This piece joins a humanoid robot's head to its neck. Ten a year. Datum: the neck's axis; x to the side, y to the rear.

Below is the neck flange: a 25 mm spigot on the axis, four M4 screws on a 50 mm circle at 45°, and a 4 mm pin at (0, -25). A cable plug comes up through the spigot.

Above stands the head's nylon frame. Its M4 screws come down at (±27, -24) and (±18.5, 29) and reach 9 mm below the frame's underside; they must not touch the flange. Two 3 mm pins at (±26, -10.5), driven into this piece, locate it.

The piece sits in an opening with corners at (±37.6, -33.2), (±25.4, 45.7) and (0, 49.9).

Worst load: 100 N fore or aft, 185.5 mm above the flange. Indoor use; it must hold its screws tight for years.

The push gives 18.6 N m at the flange. Between screw rows 35.4 mm apart, that is about 262 N a screw. Printed plastic would creep under such threads and let the head work loose; steel would weigh nearly three times as much as aluminium. I choose 6061-T6.

The thickness is 10 mm: the frame's screws take 9 mm of thread and stay 1 mm short of the flange.

The outline is a five-sided plate that follows the opening with 0.6 mm to spare, its corners rounded to 3 mm. A laser cuts it without tooling. A laser-cut edge is too rough for a locating fit, so the 25 mm bore and the pin holes are finished to size, and the eight M4 holes are drilled and tapped. All this happens in one jig, which keeps the neck's spigot and pin true to the frame's pins. Every hole goes right through, so each can be worked from either side.

The part in CadQuery (millimetres):

```python
"""Base plate."""

import math
import cadquery as cq

HEIGHT = 208.5
SWEEP = 9.5  # face and back fall away from their ridges by this angle
BROW = (56.5, -95.5, 185.5)
EYE_TOP = (61.5, -87, 163)
CHEEK = (61.5, -85.5, 129.5)
JAW = (55, -68.5, 24.5)
CHIN = (45.5, -45, 0)
TEMPLE = (75.5, -32.5, 164)
SIDE_TAPER, SIDE_LEAN = 8, 5.3  # the ear panel closes in toward the back and toward the neck
SEAM_LEVELS = (153.5, 135.5, 29.5)  # where the creases of the corner strip meet the ear panel
NAPE = (58.5, 55.5, 43.5)
HEEL_Y = 50  # rear edge of the underside
WALL = 5
LIP = 5
LEAD_IN = 0.4
BASE_T, BASE_PLAY, BASE_CORNER = 10, 0.6, 3
NECK_CIRCLE, NECK_THREAD, NECK_PILOT, NECK_PIN = 50, 4, 25, 4  # the neck's flange: four M4 and an H7 pin hole round an H7 pilot, through which its plug passes
FOOT_SCREWS, FOOT_DOWEL_XY, FOOT_THREAD = ((27, -24), (18.5, 29)), (26, -10.5), 4
DOWEL = (3, 12)
SIDES = (-1, 1)
X, Y, Z = cq.Vector(1, 0, 0), cq.Vector(0, 1, 0), cq.Vector(0, 0, 1)


def facet(a, b, c):
    """The plane through three corners, facing outward."""
    a, b, c = cq.Vector(a), cq.Vector(b), cq.Vector(c)
    normal = (b - a).cross(c - a)
    return cq.Plane(origin=a, normal=normal if normal.dot(a - Z * (HEIGHT / 2)) > 0 else normal * -1)


def band(a, b):
    """A facet of the face or the back: it runs level from the edge a-b to the ridge."""
    a = cq.Vector(a)
    return facet(a, b, a - X + Y * math.copysign(math.tan(math.radians(SWEEP)), a.y))


def on(plane, y, z):
    """The point of a facet at this depth and height."""
    return cq.Vector(plane.zDir.dot(plane.origin - cq.Vector(0, y, z)) / plane.zDir.x, y, z)


def meet(*planes):
    """The corner in which three planes meet."""
    a, b, c = (p.zDir for p in planes)
    ways = (b.cross(c), c.cross(a), a.cross(b))
    return sum((w * p.zDir.dot(p.origin) for w, p in zip(ways, planes)), cq.Vector()) * (1 / a.dot(ways[0]))


def level(z):
    return cq.Plane(origin=(0, 0, z), normal=(0, 0, 1))


def across(y):
    """The plane at depth y, facing forward, with the head's x and z as its axes."""
    return cq.Plane(origin=(0, y, 0), xDir=(1, 0, 0), normal=(0, -1, 0))


def inset(plane, distance):
    """The plane moved inward by this distance."""
    return cq.Plane(origin=plane.origin - plane.zDir * distance, normal=plane.zDir)


SIDE = cq.Plane(origin=TEMPLE, normal=(1, math.tan(math.radians(SIDE_TAPER)), -math.tan(math.radians(SIDE_LEAN))))
UPPER_CORNER = facet(BROW, EYE_TOP, TEMPLE)
SEAM_UPPER = meet(UPPER_CORNER, SIDE, level(SEAM_LEVELS[0]))
MID_CORNER = facet(EYE_TOP, CHEEK, SEAM_UPPER)
SEAM_MID = meet(MID_CORNER, SIDE, level(SEAM_LEVELS[1]))
LOWER_CORNER = facet(CHEEK, JAW, SEAM_MID)
SEAM_LOW = meet(LOWER_CORNER, SIDE, level(SEAM_LEVELS[2]))
UNDER_SIDE = facet(CHIN, SEAM_LOW, NAPE)
HEEL_BAND = band(NAPE, on(UNDER_SIDE, HEEL_Y, 0))
FOOT_SEATS = [(s * x, y) for x, y in FOOT_SCREWS for s in SIDES]
FOOT_DOWELS = [(s * FOOT_DOWEL_XY[0], FOOT_DOWEL_XY[1]) for s in SIDES]


def base_outline():
    """Fills the opening under the shells."""
    side, heel = (inset(plane, WALL + BASE_PLAY) for plane in (UNDER_SIDE, HEEL_BAND))
    front = meet(side, across(SEAM_LOW.y + LIP + BASE_PLAY), level(0))
    rear = meet(side, heel, level(0))
    ridge = meet(heel, cq.Plane.named("YZ"), level(0))
    return [(s * corner.x, corner.y) for s, corner in ((1, front), (1, rear), (1, ridge), (-1, rear), (-1, front))]


base = (
    cq.Workplane("XY")
    .polyline(base_outline())
    .close()
    .extrude(BASE_T)
    .edges("|Z")
    .fillet(BASE_CORNER)
)

# neck: pilot and pin enter from below
base = base.faces("<Z").workplane(origin=(0, 0, 0)).cskHole(NECK_PILOT, NECK_PILOT + 2 * LEAD_IN, 90)
base = base.faces("<Z").workplane(origin=(0, -NECK_CIRCLE / 2, 0)).cskHole(NECK_PIN, NECK_PIN + 2 * LEAD_IN, 90)
base = base.faces(">Z").workplane(origin=(0, 0, BASE_T)).polarArray(NECK_CIRCLE / 2, 45, 360, 4).hole(NECK_THREAD)

# feet: screws and dowels enter from above
base = base.faces(">Z").workplane(origin=(0, 0, BASE_T)).pushPoints(FOOT_SEATS).hole(FOOT_THREAD)
base = (
    base.faces(">Z")
    .workplane(origin=(0, 0, BASE_T))
    .pushPoints(FOOT_DOWELS)
    .cskHole(DOWEL[0], DOWEL[0] + 2 * LEAD_IN, 90)
)

result = base
```
